Two door shafts, one above the other, meet at a robot's middle deck and turn in one bearing there. Heights are from the deck's top, in mm.
- Housing: an 8.0 hole in the 3 mm steel deck, and below it a 5 mm steel block with an 8.1 bore.
- Shafts: steel, 8 across, each with a journal 5.88 across and 5.3 long. One enters from above, one from below.
- The upper shaft stands on this part with its shoulder at height 2. It carries a door of under 1 kg.
- The lower shaft's shoulder is at −10 and needs 1 of end float.
- A knock on an open door presses a journal sideways with 870 N.
- Slow swings of 148 degrees, no lubrication.
- Quantity: 240 bushes a year.

Slow, dry turning on steel suits acetal, turned and reamed from rod. The body is 8.06 mm across and is pressed into the deck. There the press closes the 6.00 bore by about 0.06, which leaves the upper journal 0.06 mm of play. The lower journal turns inside the block, whose 8.1 bore does not squeeze the body: it has 0.12 mm of play, and the body can shift another 0.04 in the block. A slow door hinge bears both.

A flange 10 mm across and 2 mm thick carries the upper shaft at its height. The body reaches 9 mm down through deck and block and stands 1 mm proud below. The lower shaft's shoulder therefore meets plastic, not steel, after its 1 mm of float. The through bore is 11 mm long, so the two journals, 10.6 together, never touch.

The worst pressure is on the lower journal, which has about 3.5 mm of full contact after chamfers: 870 / (5.88 × 3.5) = 42 MPa. Acetal stands that for a rare knock, but not as a running load.

The part in CadQuery (millimetres):

```python
"""Middle bush."""

import cadquery as cq

STRIP_H = 8
JOURNAL_D = 6
BUSH_D, BUSH_FLANGE_D, BUSH_FLANGE_T, BUSH_PRESS = 8, 10, 1, 0.06  # the press closes the acetal's bore by as much
END_FLOAT = 1


def turned(profile):
    """A round piece from its half section of (diameter, z)."""
    return (
        cq.Workplane("XZ")
        .polyline([(d / 2, z) for d, z in profile])
        .close()
        .revolve(360, (0, 0, 0), (0, 1, 0))
    )


def bush_profile(length, flange):
    return [(BUSH_D - 0.4, -length), (BUSH_D + BUSH_PRESS, 0.3 - length), (BUSH_D + BUSH_PRESS, 0), (BUSH_FLANGE_D, 0), (BUSH_FLANGE_D, flange)]


MIDDLE_BUSH_PROFILE = bush_profile(STRIP_H + BUSH_FLANGE_T, BUSH_FLANGE_T + END_FLOAT)
profile = MIDDLE_BUSH_PROFILE
bore = JOURNAL_D
lead = 0.3

z0, z1 = profile[0][1], profile[-1][1]

result = turned([(bore, z0 + lead), (bore + 2 * lead, z0), *profile, (bore + 2 * lead, z1), (bore, z1 - lead)])
```
